- Drives a crown gear at right angles. The same piece serves in two places in a small floor robot: on the motor, and on a slower drive shaft.
- Both shafts are 2 mm, with a knurled seat. On the drive shaft the seat runs 4.5 mm from the shaft's end to a shoulder.
- Crown gears: module 0.6, 20 degrees, 40 and 30 teeth, for ratios of 4:1 and 3:1.
- Measured from the pinion's axis, their tooth roots lie at 3.95 mm and their tips at 2.65 mm. Along the shaft, the teeth lie between 1.7 and 3.5 mm from its end.
- Speed: 6,000 rpm on the motor.
- Worst torque: 45 mN m on the drive shaft, with the wheels held.
- Greased and enclosed.
- 400,000 a year, two in each robot.

The ratios fix ten teeth. At that count a standard tooth would be undercut, so I shift the profile by 0.4 of the module, which thickens the root. The tip circle is 7.6 mm, leaving 0.15 mm to the crown's root, and the land at the tip is still about 0.19 mm wide.

I mould it in acetal, which runs well with a little grease and is cheap at 400,000 a year. All teeth lie in one mould half, and the gate is on the end face, away from them.

The 4.5 mm length fills the seat and covers the crown's teeth with over 0.9 mm to spare at each end. A bore of 1.98 mm gives 0.02 mm of grip, so the plastic is strained by only 1% and the knurl carries the torque. Chamfers of 0.3 mm lead the shaft in. Between bore and tooth root there is 1.5 mm of wall. At 45 mN m the teeth push with 45 / 3 = 15 N, which needs a stall test.

The part in CadQuery (millimetres):

```python
"""Pinion."""

import math
import cadquery as cq

PRESS_GRIP = 0.02  # on the diameter: 1% of strain at most, and a knurl carries the torque
LEAD_IN = 0.3
MODULE, PRESSURE_ANGLE, SHIFT, TOOTH_THINNING = 0.6, 20, 0.4, 0.04
PINION_TEETH = 10
PINION_TIP_D = 7.6
PINION_WIDTH = 4.5
SHAFT_D = 2


def polar(radius, angle):
    return radius * math.cos(math.radians(angle)), radius * math.sin(math.radians(angle))


def involute(angle):
    return math.tan(angle) - angle


def half_tooth(teeth, shift, radius):
    """Half the angle that an involute tooth takes at that radius, in radians."""
    pitch_r, pressure = MODULE * teeth / 2, math.radians(PRESSURE_ANGLE)
    thickness = MODULE * (math.pi / 2 + 2 * shift * math.tan(pressure)) - TOOTH_THINNING
    return thickness / (2 * pitch_r) + involute(pressure) - involute(math.acos(min(1, pitch_r * math.cos(pressure) / radius)))


def spur_outline(teeth, shift, tip_d, z):
    """An involute wheel with a tooth on +X."""
    root_r, tip_r = MODULE * (teeth / 2 - 1.25 + shift), tip_d / 2
    start_r = max(root_r, MODULE * teeth / 2 * math.cos(math.radians(PRESSURE_ANGLE)))
    middle_r = start_r + 0.4 * (tip_r - start_r)

    def flank(middle, side, r):
        return polar(r, middle + side * math.degrees(half_tooth(teeth, shift, r)))

    wheel = cq.Workplane("XY", origin=(0, 0, z)).moveTo(*flank(0, -1, root_r))
    for k in range(teeth):
        middle, following = 360 * k / teeth, 360 * (k + 1) / teeth
        if start_r > root_r:
            wheel = wheel.lineTo(*flank(middle, -1, start_r))
        wheel = (
            wheel.threePointArc(flank(middle, -1, middle_r), flank(middle, -1, tip_r))
            .threePointArc(polar(tip_r, middle), flank(middle, 1, tip_r))
            .threePointArc(flank(middle, 1, middle_r), flank(middle, 1, start_r))
        )
        if start_r > root_r:
            wheel = wheel.lineTo(*flank(middle, 1, root_r))
        wheel = wheel.threePointArc(polar(root_r, (middle + following) / 2), flank(following, -1, root_r))
    return wheel.close()


def bore(diameter, from_z, to_z):
    """A through bore on the Z axis, with a lead-in at both ends."""
    r = diameter / 2
    return (
        cq.Workplane("XZ")
        .polyline([(0, from_z), (r + LEAD_IN, from_z), (r, from_z + LEAD_IN), (r, to_z - LEAD_IN), (r + LEAD_IN, to_z), (0, to_z)])
        .close()
        .revolve(360, (0, 0, 0), (0, 1, 0))
    )


pinion = (
    spur_outline(PINION_TEETH, SHIFT, PINION_TIP_D, 0)
    .extrude(PINION_WIDTH)
    .cut(bore(SHAFT_D - PRESS_GRIP, 0, PINION_WIDTH))
)

result = pinion
```
